In a trailer jack, this member slides up and down inside a fixed square tube that is 92 mm wide inside, and itself guides a drop leg that is 80 mm square outside. It carries 53.4 kN from a nut at its top to a 20 mm pin near its bottom.

Heights are from its lower end, which closes on stops. The nut's flange rests on the top end at 555 mm, and two 6 mm pins, front and back, keep the nut in place at 546 mm. The load pin passes through the left wall at 31 mm and presses on the upper edge of its hole with 63 kN, as it also tilts. A 6 mm guide plate outside that wall shares this force. An M8 screw that limits the leg's drop sits in the middle of the back wall at 24 mm. The surroundings are wet and salty; 4,000 a year.

Between a 92 mm bore and an 80 mm leg there are 6 mm a side for one wall and two gaps. Telescoping tube of 90 x 90 x 4 mm in S355 leaves 1 mm for each gap, enough for paint and the tubes' tolerance.

The mean stress is 53.4 kN / 1,335 mm² = 40 MPa. The load leaves through one wall, 43 mm off the axis, which adds about 64 MPa of bending. The tightest place is the pin's hole: 63 kN on 20 mm x (4 + 6) mm is 315 MPa, against a yield of 355 MPa. A 3 mm wall would bring it to 350 MPa, with almost nothing in reserve.

The tube is sawn to 555 mm. Its holes are drilled in a jig after welding, so that they line up with the pieces welded on: 20.5 mm for the load pin, M8, tapped, for the stop screw, and 6.5 mm through front and back for the nut's pins.

The model, in OpenSCAD:

```openscad
// Inner tube.

$fn = 96;

TUBE_R = 8;
INNER = 90;
INNER_WALL = 4;
INNER_Z = 19;
BAND_H = 26;
BAND_Z = 30;
SHAFT_Z = 654;
GEAR_HUB_END = 44;
WASHER_T = 4;
PLATE_T = 20;
NUT_FLANGE = 10;
NUT_GAP = 2;
NUT_PIN_DOWN = 9;
NUT_PIN_HOLE = 6.5;
GEAR_Z = SHAFT_Z - GEAR_HUB_END;
PLATE_Z = GEAR_Z - WASHER_T - PLATE_T;
NUT_Z = PLATE_Z - NUT_GAP;
INNER_TOP = NUT_Z - NUT_FLANGE;
PLUNGER_HOLE = 20.5;
PLUNGER_Z = 50;
STOP_SCREW = 8;
STOP_Z = BAND_Z + BAND_H / 2;

eps = 0.01;

// Cutter for a round hole from a point on the part, turned from +z by angles.
module drill(d, at, angles, depth) {
    translate(at)
        rotate(angles)
            translate([0, 0, -eps])
                cylinder(d = d, h = depth + 2 * eps);
}

module rounded_square(size, r) {
    offset(r = r)
        square(size - 2 * r, center = true);
}

module square_tube(size, wall, length) {
    bore = size - 2 * wall;
    linear_extrude(height = length)
        difference() {
            rounded_square(size, TUBE_R);
            rounded_square(bore, TUBE_R - wall);
        }
}

difference() {
    square_tube(INNER, INNER_WALL, INNER_TOP - INNER_Z);
    drill(PLUNGER_HOLE, [-INNER / 2, 0, PLUNGER_Z - INNER_Z], [0, 90, 0], INNER_WALL);
    drill(STOP_SCREW, [0, INNER / 2, STOP_Z - INNER_Z], [90, 0, 0], INNER_WALL);
    drill(NUT_PIN_HOLE, [0, INNER / 2, INNER_TOP - NUT_PIN_DOWN - INNER_Z], [90, 0, 0], INNER);
}
```
